Background: the upper pod of a tail-standing drone ends in a nose that houses a satellite receiver with compass and an airspeed sensor. The aircraft flies both nose up and level.

Requirements, with z from the floor and x, y from the pod's axis:
- Meet the pod at z = 494, where its section is 116 wide, 38 to the belly and 52 to the back. End by z = 620.
- Fit over a 4 mm plate and a 2 mm shelf whose outline lies 5 mm inside that section. The plate belongs to the pod; the shelf is glued into the nose, and two brass screws hold it to the plate.
- Clear a 40 x 11 mm receiver, its underside centred at y = 16, z = 515 and tilted 45 degrees.
- Hold a 4 mm pitot tube, 42 long, flush at the tip, with its last 6 mm free for a hose.
- Hold a 4 mm static port, 13 long, at (±44.5, 6, 540), leaning 20 degrees forward.
- Continue the pod's belly ridge, 22 wide at the seam.
- No magnetic material; radio signals must pass. 50 a year.

Polyurethane foam suits a shell that must pass satellite signals and leave a compass alone. I mould it point first, with a core for the hollow and a pin for the pitot hole.

The shell is about 5 mm thick, enough to grip the static ports. At the tip a 14 mm boss holds the pitot tube over 30 mm, and the hose end stands free inside. Both kinds of hole are 4.2 mm, which leaves room for glue. The static holes run across the mould's draw, so they are drilled in a jig.

At the seam, a recess 6 mm deep takes plate and shelf with 0.3 mm of play. Its mouth opens by another 2 mm, so the nose finds its seat by feel; this leaves the shell 2.7 mm thick at its rim. The belly ridge fades out by z = 514.

The model, in CadQuery:

```python
"""Nose cone."""

import math
import cadquery as cq

SEAM = 0.3  # play round plate and shelf
BOND = 0.2
LEAD_IN = 2  # of the recess, as the nose is put on by feel
POD_SHELL = 5
TAIL, NOSE_SEAM, NOSE_TIP = 113, 494, 594
POD_ROWS = [(TAIL, 22, 6, 34), (117, 27.5, 9, 37), (124, 31, 11.5, 38.5), (137, 36, 15.5, 40), (160, 45, 23, 43), (200, 58, 34, 48), (230, 64.5, 39.5, 51),
            (260, 69, 42, 53), (330, 72, 42, 55), (395, 71.5, 42, 55), (430, 69, 42, 55), (470, 63, 40.5, 54), (NOSE_SEAM, 58, 38, 52)]
NOSE_ROWS = [POD_ROWS[-1], (508, 54.5, 36, 49.5), (526, 49.5, 33, 45), (546, 42.5, 29, 39), (566, 33, 23, 30), (578, 25.5, 18, 23),
             (586, 18, 13, 16), (591.5, 10, 8, 9), (NOSE_TIP, 3.5, 3.5, 3.5)]
FULLNESS = (2.8, 2.3)  # of belly and back; 2 is an ellipse
RIDGE_ROWS = [(416, 11, 6, 6, -39), (470, 12, 6, 6, -38), (NOSE_SEAM, 11, 6, 6, -35.5)]  # the pod's belly ridge
RIDGE_NOSE_ROWS = [RIDGE_ROWS[-1], (505, 8.5, 5.5, 5, -34.5), (511, 5, 4, 4, -34), (514, 1.5, 1.5, 1.5, -33.5)]
FRAME_T = 4
FRAME_FRONT = NOSE_SEAM + FRAME_T
FRAME_INSET = 5
SHELF_T = 2
SHELF_TOP = FRAME_FRONT + SHELF_T
PITOT_D, PITOT_L, PITOT_HELD = 4, 42, 30
STATIC_AT, STATIC_LEAN, STATIC_L = (44.5, 6, 540), 20, 13  # a flush port in each flank


def faired(rows, count):
    """Rows at even steps, on curves that pass through the given ones and never overshoot them."""
    steps = [math.dist(a[:2], b[:2]) for a, b in zip(rows, rows[1:])]
    rates = [[(v - u) / h for u, v in zip(a, b)] for a, b, h in zip(rows, rows[1:], steps)]
    slopes = [rates[0], *([2 * p * q / (p + q) if p * q > 0 else 0 for p, q in zip(a, b)] for a, b in zip(rates, rates[1:])), rates[-1]]
    out = []
    for i in range(count - 1):
        s, k = i * sum(steps) / (count - 1), 0
        while s > steps[k]:
            s, k = s - steps[k], k + 1
        t, h = s / steps[k], steps[k]
        out.append([(1 + 2 * t) * (1 - t) ** 2 * a + t * (1 - t) ** 2 * h * p + t * t * (3 - 2 * t) * b + t * t * (t - 1) * h * q
                    for a, b, p, q in zip(rows[k], rows[k + 1], slopes[k], slopes[k + 1])])
    return [*out, rows[-1]]


def oval(z, half, belly, back, y=0, full_belly=FULLNESS[0], full_back=FULLNESS[1]):
    """A pod's section at z, widest at y."""
    points = []
    for k in range(24):
        across, high = math.sin(k * math.pi / 12), math.cos(k * math.pi / 12)
        depth, full = (back, full_back) if high > 0 else (belly, full_belly)
        swell = (abs(across) ** full + abs(high) ** full) ** (-1 / full)
        points.append(cq.Vector(half * across * swell, y + depth * high * swell, z))
    return cq.Wire.assembleEdges([cq.Edge.makeSpline(points, periodic=True, parameters=list(range(25)))])


def pod_body(rows, count, wall=0):
    sections = [oval(z, half - wall, belly - wall, back - wall, *rest) for z, half, belly, back, *rest in faired(rows, count)]
    return cq.Workplane(obj=cq.Solid.makeLoft(sections))


def frame_outline(play=0, z=0):
    return oval(z, *(v - FRAME_INSET + play for v in POD_ROWS[-1][1:]))


def nose_seat(floor):
    """The recess for plate and shelf, with its lead-in"""
    steps = ((SEAM + LEAD_IN, NOSE_SEAM), (SEAM, NOSE_SEAM + LEAD_IN), (SEAM, floor))
    return cq.Workplane(obj=cq.Solid.makeLoft([frame_outline(*step) for step in steps], True))


def static_planes():
    """On the nose's flanks, facing out."""
    x, y, z = STATIC_AT
    lean = math.radians(STATIC_LEAN)
    return [cq.Plane(origin=(side * x, y, z), xDir=(0, 1, 0), normal=(side * math.cos(lean), 0, math.sin(lean))) for side in (1, -1)]


drilled = True

tip = cq.Workplane("XY", origin=(0, 0, NOSE_TIP))

# the pitot tube's nipple stands out of its boss into it
room = (
    pod_body(NOSE_ROWS[:-3], 10, POD_SHELL)
    .cut(tip.circle(PITOT_D / 2 + POD_SHELL).extrude(-PITOT_HELD))
    .intersect(cq.Workplane("XY", origin=(0, 0, FRAME_FRONT)).rect(200, 200).extrude(NOSE_TIP - FRAME_FRONT))
)

nose = (
    pod_body(NOSE_ROWS, 18)
    .union(pod_body(RIDGE_NOSE_ROWS, 6))
    .cut(room)
    .cut(nose_seat(SHELF_TOP))
    .cut(tip.circle((PITOT_D + BOND) / 2).extrude(-PITOT_L))
)
if drilled:
    for plane in static_planes():
        nose = nose.cut(cq.Workplane(plane).circle((PITOT_D + BOND) / 2).extrude(STATIC_L, both=True))

result = nose
```
